Design the apron that closes the back of a pool robot above its rear roller. Measured from the robot's middle at floor level (x forward, z up), the hull offers four bosses with faces at x = -127, at y = ±120, z = 110 and y = ±126, z = 150, with pilot holes for 4.2 mm screws; the roller is 94 mm across at x = -172, z = 47, a foam float fills x = -118 to -148, y = ±98, z = 101 to 185, the side covers start at y = ±100 at z = 70 and ±117 from z = 127 up and hide what lies behind them, and the top frame's edge runs from z = 188 in the middle to about 192 at y = ±117. It meets sun, chlorinated water and bumps against pool walls, and we build 30,000 robots a year.

The panel lives in the sun, so it is ASA, moulded with a 2.8 mm wall and pulled straight backward. The bosses lie outboard of the visible strip, which settles the fastening. A cheek runs forward from each side edge to a 3 mm foot on the hull, and the feet's four screws disappear behind the side covers.

The cheeks' lower edges slope up toward the hull and pass 3 mm over the roller, since nothing may rub on it. The skin bulges round the float and ends 0.5 mm below the top frame; the same gap separates it from the side covers.

Six level ribs at 10 mm pitch, from 2.5 mm wide at the lowest to 3 mm at the highest, stand 1.4 mm proud of the face. They stand out along the pull of the mould's rear half, which can therefore form them without a slide.

The model, in CadQuery:

```python
"""Rear panel."""

import math
import cadquery as cq

DRAFT = 0.6
SEAM = 0.5  # gap between two covers
CLEAR = {2.9: 3.3, 3.5: 3.9, 4.2: 4.6}
SKIN = [(18, 215, 215, 207, 16), (70, 213, 213, 206, 16), (86, 206, 206, 205, 14), (96, 197, 197, 204, 10), (108, 185, 185, 203, 6.5),
        (122, 176, 175, 203, 4.7), (141, 171, 168, 202, 3.9), (160, 168, 164, 201, 3.6), (180, 163, 160, 200, 3.5), (205, 150, 153, 197, 3.3),
        (225, 128, 141, 190, 3), (240, 101, 123, 177, 2.8), (251, 69, 94, 143, 2.6), (258, 32, 54, 80, 2.2), (260, 10, 22, 26, 2)]
SKIN_BOW = 0.02  # the ends fall back by this share toward the flanks
WALL = 2.8
TRIM_LINE = [(-230, 192), (-170, 193), (-110, 197), (-52, 200), (0, 194), (52, 182), (103, 163), (149, 153), (175, 149), (230, 148)]  # lower edge of the top frame: x, z
PANEL_SEAM = [(100, 70), (105, 91), (117, 127), (117, 215)]  # between an end panel and a side cover: y, z
ARCH = [(0, 92), (95, 91), (150, 88), (168, 86), (183, 84), (192, 79), (194, 70), (195, 0)]  # opening over a roller: y, z
ARCH_X = 200
SWOOSH_Y = 210
FRONT_PANEL_TOP = 134
REAR_RIBS = [104, 114, 124, 134, 144, 154]
END_X = 118
FOOT_X, FOOT_T = 127, 3  # the end panels stand on bosses of the hull's end walls
PANEL_SCREWS, PANEL_FOOT, CHEEK_T = [(120, 110), (126, 150)], (133, 158), 2.4  # y, z of the screws and of a foot's far corner, behind the side covers
CHEEK_EDGE = [(FOOT_X, 102), (180, 97), (ARCH_X, 91)]  # a cheek's lower edge passes 3 mm over the roller: x, z


def tan(degrees):
    return math.tan(math.radians(degrees))


def flank(y):
    """A plane y out from the middle on the right side, facing outward; it is drawn on in x and z."""
    return cq.Workplane("XZ", origin=(0, -y, 0))


def end_wall(end, x):
    """A plane x out from the middle at the front (1) or the rear (-1), facing outward."""
    return cq.Workplane(cq.Plane((end * x, 0, 0), (0, end, 0), (end, 0, 0)))


def ruled(*sections):
    """A solid from wire to wire."""
    return cq.Workplane(obj=cq.Solid.makeLoft(list(sections), True))


def slab(x=(-300, 300), y=(-300, 300), z=(-50, 550)):
    return cq.Workplane("XY", origin=(x[0], y[0], z[0])).box(x[1] - x[0], y[1] - y[0], z[1] - z[0], centered=False)


def skin_row(share):
    """The row of SKIN at a share of the way up, on curves that never overshoot."""
    steps = [math.hypot(b[0] - a[0], max(abs(v - u) for u, v in zip(a[1:4], b[1:4]))) for a, b in zip(SKIN, SKIN[1:])]
    rates = [[(v - u) / h for u, v in zip(a, b)] for a, b, h in zip(SKIN, SKIN[1:], steps)]
    slopes = [rates[0], *([2 * p * q / (p + q) if p * q > 0 else 0 for p, q in zip(a, b)] for a, b in zip(rates, rates[1:])), rates[-1]]
    s, k = share * sum(steps), 0
    while k < len(steps) - 1 and s > steps[k]:
        s, k = s - steps[k], k + 1
    t, h = s / steps[k], steps[k]
    return [(1 + 2 * t) * (1 - t) ** 2 * a + t * (1 - t) ** 2 * h * p + t * t * (3 - 2 * t) * b + t * t * (t - 1) * h * q for a, b, p, q in zip(SKIN[k], SKIN[k + 1], slopes[k], slopes[k + 1])]


def skin_point(row, turn):
    z, front, rear, half, n = row
    u, v = math.cos(turn), math.sin(turn)
    k = (abs(u) ** n + abs(v) ** n) ** (-1 / n)
    return cq.Vector((front - rear) / 2 + (front + rear) / 2 * k * u * (1 - SKIN_BOW * (k * v) ** 2), half * k * v, z)


def skin_net(rings=26, spokes=48):
    """Points and outward normals of the skin, ring by ring; the points crowd at the corners."""
    turns = [math.pi + t + 0.16 * math.sin(4 * t) for t in (2 * math.pi * j / spokes for j in range(spokes))]
    net = []
    for i in range(rings):
        under, row, over = (skin_row(i / (rings - 1) + d) for d in (-0.01, 0, 0.01))
        net.append([(skin_point(row, t), (skin_point(row, t + 0.01) - skin_point(row, t - 0.01)).cross(skin_point(over, t) - skin_point(under, t)).normalized()) for t in turns])
    return net


def skin(inset=0.0):
    """The body as one solid, or what lies this far inside its surface."""
    rings = [[p - n * inset for p, n in ring] for ring in skin_net()]
    for k, z in ((0, SKIN[0][0] - inset), (-1, SKIN[-1][0] - inset)):
        rings[k] = [cq.Vector(p.x, p.y, z) for p in rings[k]]
    wires = [cq.Wire.assembleEdges([cq.Edge.makeSpline(ring, periodic=True, parameters=list(range(len(ring) + 1)))]) for ring in rings]
    return cq.Workplane(obj=cq.Solid.makeLoft(wires))


def below_trim(grow=0.0):
    """All under the top frame's lower edge, which rises 1.5 degrees toward the flanks."""
    def outline(y):
        rise = (abs(y) - SWOOSH_Y) * tan(1.5) + grow
        return (
            flank(y)
            .spline([(x, z + rise) for x, z in TRIM_LINE])
            .lineTo(TRIM_LINE[-1][0], 0)
            .lineTo(TRIM_LINE[0][0], 0)
            .close()
            .val()
        )
    return ruled(outline(-240), outline(0), outline(240))


def between_covers(grow=0.0):
    """The strip of the skin that the end panels take; it widens inward."""
    def outline(x):
        side = [(y + grow + (ARCH_X - abs(x)) * tan(DRAFT), z) for y, z in PANEL_SEAM]
        return cq.Workplane("YZ", origin=(x, 0, 0)).polyline(side + [(-y, z) for y, z in side[::-1]]).close().val()
    return ruled(outline(-240), outline(0), outline(240))


def roller_arch(end):
    """The opening over the front (1) or rear (-1) roller; its roof rises inward."""
    def outline(x):
        rise = (ARCH_X - x) * tan(8)
        points = [(y, z + rise * (z > 0)) for y, z in ARCH]
        back = [(-y, z) for y, z in points[::-1]]
        return (
            cq.Workplane("YZ", origin=(end * x, 0, 0))
            .moveTo(*points[0])
            .lineTo(*points[1])
            .lineTo(*points[2])
            .spline(points[3:-1], tangents=[(1, -0.1), (0.03, -1)], includeCurrent=True)
            .lineTo(*points[-1])
            .lineTo(*back[0])
            .lineTo(*back[1])
            .spline(back[2:6], tangents=[(0.03, 1), (1, 0.1)], includeCurrent=True)
            .lineTo(*back[6])
            .close()
            .val()
        )
    return ruled(outline(END_X), outline(240))


PANEL_HOLES = [(s * y, z) for y, z in PANEL_SCREWS for s in (1, -1)]


def cheek_profile(end, y=PANEL_FOOT[0]):
    """The side profile of an end panel's cheeks, drawn out to y on both sides; its top leans 3 degrees or more"""
    z = PANEL_FOOT[1]
    top = [(ARCH_X, FRONT_PANEL_TOP - 2), (FOOT_X + 23, FRONT_PANEL_TOP + 1)] if end > 0 else [(ARCH_X, z + 4)]
    points = [(end * u, v) for u, v in (*CHEEK_EDGE, *top, (FOOT_X + FOOT_T, z), (FOOT_X, z))]
    return cq.Workplane("XZ").polyline(points).close().extrude(y, both=True)


def panel_feet(end):
    """Two cheeks that run from an end panel's side edges back to the chassis, and the feet that they stand on"""
    return cheek_profile(end).cut(between_covers(-CHEEK_T))


def panel_room(end):
    """Where an end panel may lie: between the side covers, and behind them as far as its feet reach."""
    return between_covers().union(
        slab(x=sorted((0, end * (FOOT_X + FOOT_T))), y=(-PANEL_FOOT[0], PANEL_FOOT[0]), z=(PANEL_SEAM[0][1], PANEL_FOOT[1]))
    )


def panel_blank(end):
    """An end panel with its inside and its upper and lower edges, before the skin and the seams shape the rest."""
    holes = end_wall(end, FOOT_X).pushPoints(PANEL_HOLES).circle(CLEAR[4.2] / 2).extrude(FOOT_T)
    return (
        slab(x=sorted((end * (FOOT_X + FOOT_T + 1), end * 230)), y=(-PANEL_FOOT[0], PANEL_FOOT[0]))
        .intersect(slab(z=(0, FRONT_PANEL_TOP)) if end > 0 else below_trim(-SEAM))
        .cut(skin(WALL))
        .union(panel_feet(end))
        .cut(roller_arch(end))
        .cut(holes)
    )


def rear_ribs():
    rib = cq.Sketch().rect(2 * PANEL_SEAM[0][0] - 2, 3.4).vertices().fillet(1.2)
    return (
        end_wall(-1, END_X + 30)
        .placeSketch(*(rib.moved(cq.Location(cq.Vector(0, z, 0))) for z in REAR_RIBS))
        .extrude(50, taper=DRAFT)
        .intersect(skin(-1.4))
    )


def make_rear_panel():
    """Blue, ribbed apron over the rear roller."""
    return skin().union(rear_ribs()).intersect(panel_blank(-1).intersect(panel_room(-1)))


result = make_rear_panel()
```
